The tail of a model submarine needs a fixed upright fin to hold its course at 1 m/s. A small rudder turns behind its foot, and the fin must come off for service.

Positions are in mm from the rudder's pivot (aft positive) and above the thrust line. The hull's back falls from 27.9 at −12 to 26.8 at −3. It has a socket 6.15 long and 3.9 wide, with its front wall at −9.5, open down to 16.15. Below that a lever swings. One 1.7 × 6 thread-forming screw comes from ahead through this 1.5 thick wall, at height 18.5.

The rudder swings ±30°, has a round nose of 2.7 radius about the pivot, and is 34.5 high. Stay between −18 and +40, and below 55. Ten boats a year, one fin each, in pool water.

One screw has to hold the fin without rattle, so it pulls a tenon forward against the socket's front wall. The tenon is 3.6 mm thick and 6 mm long, narrows behind toward its foot, and reaches 11.5 mm into the hull. It ends at 16.15, clear of the lever. A 1.3 mm pilot hole takes the screw.

The blade is cut away 0.5 mm ahead of the rudder's nose and 0.5 mm above its top, and reaches aft over the rudder. That keeps fixed area up to a height of 49 mm. The price is a neck only about 6 mm long. At 1 m/s a fully broadside flow gives roughly 0.3 N, which the neck carries with ease; a careless hand is the greater risk.

Sintered PA12 bends before it breaks and gives blade and tenon in one piece. The profile thins from 4.6 mm to 1.2 mm at the tip.

The part in CadQuery (millimetres):

```python
"""Fin. It stands fixed on the tail cone, ahead of the upper rudder and over it. One screw draws its tenon against the socket's front wall; with that out, the fin lifts off; the rudder stays, held by a set screw of its own."""

import math
import cadquery as cq

HULL = [(0, 1, -1, 1), (3, 3, -3, 2.5), (10, 5.5, -6, 5), (20, 8.5, -9, 7.5), (40, 12.5, -12, 11.5), (70, 16, -14, 16), (120, 19.5, -14.5, 23),
        (175, 22.5, -14.5, 28.5), (205, 23.5, -14.5, 29.5), (250, 25, -17.5, 31), (290, 26, -22, 32), (335, 26, -23.5, 32.5), (380, 24, -23, 31),
        (425, 20.5, -20, 28), (440, 19, -18.5, 26), (455, 17, -16.5, 21.5), (475, 13, -12.5, 14), (494, 8.5, -8.5, 8.5)]
BOND = 0.1
GAP = 0.3
UPPER_FIN = [(14, 426, 471, 4.6), (33, 428.5, 466.3, 4.6), (40, 430, 464, 3.4), (46, 431, 461, 2), (49, 434, 457, 1.2)]
TRAILING_EDGE = 0.8
RUDDER_X = 438
RUDDER_TOP, RUDDER_NOSE, HINGE_GAP = 34.5, 2.7, 0.5  # the upper rudder is set into the fin; its heeling moment cancels the lower one's
TENON_X = 428.5
TENON = (6, 3.6)
FIN_SCREW_Z = 18.5
PILOT_D = 1.3
ROD_Z = 17
SLEEVE_L = 2.3
ARM_Z = ROD_Z - SLEEVE_L / 2


def faired(rows, x):
    """The row at x, on curves that pass through the given rows and never overshoot them."""
    k = min(max(sum(row[0] <= x for row in rows) - 1, 0), len(rows) - 2)
    step = rows[k + 1][0] - rows[k][0]
    t = (x - rows[k][0]) / step

    def slope(i, c):
        p, q = ((rows[j + 1][c] - rows[j][c]) / (rows[j + 1][0] - rows[j][0]) for j in (max(i - 1, 0), min(i, len(rows) - 2)))
        return 2 * p * q / (p + q) if p * q > 0 else 0

    return [(1 + 2 * t) * (1 - t) ** 2 * rows[k][c] + t * (1 - t) ** 2 * step * slope(k, c) + t * t * (3 - 2 * t) * rows[k + 1][c] + t * t * (t - 1) * step * slope(k + 1, c)
            for c in range(1, len(rows[0]))]


def station(x, inset=0, rows=HULL):
    """Half beam, keel and back at x, so far under the skin."""
    here, ahead, behind = faired(rows, x), faired(rows, x - 0.5), faired(rows, x + 0.5)
    return [v + way * inset * math.hypot(1, b - a) for v, a, b, way in zip(here, ahead, behind, (-1, 1, -1))]


def spaced(start, end, count):
    return [start + (end - start) * k / count for k in range(count + 1)]


def foil(rows, origin=0):
    """A wing or fin along +Y through symmetric sections; stations count from origin."""
    shape = [(1, 0), (0.8, 0.4), (0.55, 0.85), (0.33, 1), (0.15, 0.85), (0.04, 0.5)]  # share of chord, share of thickness
    sections = []
    for span in (rows[0][0] + (rows[-1][0] - rows[0][0]) * (1 - t ** 1.4) for t in spaced(1, 0, 8)):
        leading, trailing, thick = faired(rows, span)
        upper = [(leading - origin + c * (trailing - leading), (t * thick + (1 - t) * c * TRAILING_EDGE) / 2) for c, t in shape]
        points = [*upper, (leading - origin, 0), *((x, -y) for x, y in reversed(upper))]
        section = (
            cq.Workplane("XZ", origin=(0, span, 0))
            .spline(points, parameters=[0, 1, 2.3, 3.5, 4.7, 5.8, 7, 8.2, 9.3, 10.5, 11.7, 13, 14])
            .close()
        )
        sections.append(section.val())
    return cq.Workplane(obj=cq.Solid.makeLoft(sections))


TENON_FOOT = ARM_Z + GAP  # the rudder's yoke passes under it


def blade(rows, pivot_x, hull_line, gap):
    """A fin along +Y, with its pivot on x = 0; its root follows the hull."""
    root = [(x - pivot_x, hull_line(x) + gap) for x in spaced(rows[0][1] - 2, rows[0][2] + 2, 6)]
    hull = (
        cq.Workplane("XY")
        .spline(root)
        .lineTo(root[-1][0], 0)
        .lineTo(root[0][0], 0)
        .close()
        .extrude(5, both=True)
    )
    return foil(rows, pivot_x).cut(hull)


front, back = TENON_X, TENON_X + TENON[0]

rudder_space = (
    cq.Workplane("XY")
    .box(50, 50, 10, centered=(False, False, True))
    .translate((-RUDDER_NOSE - HINGE_GAP, RUDDER_TOP + HINGE_GAP - 50, 0))
)

# tenon, tapered behind
tenon = (
    cq.Workplane("XY")
    .polyline([
        *((x - RUDDER_X, TENON_FOOT) for x in (front, back - GAP)),
        *((x - RUDDER_X, station(x)[2] + 2 * BOND) for x in (back, front)),
    ])
    .close()
    .extrude(TENON[1] / 2, both=True)
)

pilot = (
    cq.Workplane("YZ", origin=(back - RUDDER_X, FIN_SCREW_Z, 0))
    .circle(PILOT_D / 2)
    .extrude(-TENON[0])
)

fin = (
    blade(UPPER_FIN, RUDDER_X, lambda x: station(x)[2], BOND)
    .cut(rudder_space)
    .union(tenon)
    .faces("<Y")
    .edges()
    .chamfer(0.4)
    .cut(pilot)
)

result = fin
```
